An instrument's keys lie under one unbroken printed film, 228 × 60 mm with 1 mm corners. This layer bonds the film to the sloping steel shelf and keeps it from resting on the keys.

Datum: x from the case's right end, as the user sees it, s down the slope from the shelf's upper edge. The film's centre is at (140, 44).

- Sixteen keys, 3.5 mm across, flush with the shelf, travel 0.25 mm: x = 44, 66.7 and six from 125 at 22.7 pitch; s = 52 and 65.5. Each stands in a 15 × 11 mm slot.
- Display, 50.3 × 19 mm, at (205, 29.5), in a 52 × 21 mm hole.
- Seven 3 mm lamps in 3.4 mm holes: x = 47.5, 110 and 144 at s = 24.5 and 34.5; x = 73 at s = 34.5.

Spills must not creep in at the edge. 400 a year.

The layer has to be thin, even and sticky on both sides, so I cut it by laser from PET sheet with adhesive on each face. Its outline equals the film's, which bonds the edge all round against spills.

At 0.2 mm thick it lifts the film just off the flush keys. A finger takes up that play before the key moves, and a key that stands slightly high is not held down.

Each key gets its own 20 × 11 mm opening, wider than the slot below, so the film can flex. Strips of 2.7 mm between columns and 2.5 mm between rows stay bonded, which keeps neighbouring keys separate.

The display's window is 50 × 19 mm and hides the gap round it in the shelf. The lamps show through 4 × 2 mm windows.

The model, in build123d:

```python
"""Keypad spacer."""

from build123d import *

LENGTH = 280
KEYPAD_AT = (LENGTH / 2, 44)
KEYPAD = (228, 60)
SPACER_T, KEY_FIELD = 0.2, (20, 11)  # the spacer keeps the film off the highest switch
KEY_PITCH, KEY_ROWS = 22.7, (52, 65.5)
KEYS = [(44 + group + KEY_PITCH * k, s) for group, count in ((0, 2), (81, 6)) for k in range(count) for s in KEY_ROWS]
DISPLAY, DISPLAY_CUT = (205, 29.5), (50, 19)
LAMPS, LAMP_CUT = [(47.5, 24.5), (47.5, 34.5), (73, 34.5), (110, 24.5), (110, 34.5), (144, 24.5), (144, 34.5)], (4, 2)

with BuildPart() as spacer:
    with BuildSketch():
        with Locations(KEYPAD_AT):
            RectangleRounded(*KEYPAD, 1)
        with Locations(DISPLAY):
            Rectangle(*DISPLAY_CUT, mode=Mode.SUBTRACT)
        with Locations(*LAMPS):
            Rectangle(*LAMP_CUT, mode=Mode.SUBTRACT)
        with Locations(*KEYS):
            RectangleRounded(*KEY_FIELD, 1, mode=Mode.SUBTRACT)
    extrude(amount=SPACER_T)

result = spacer.part
```
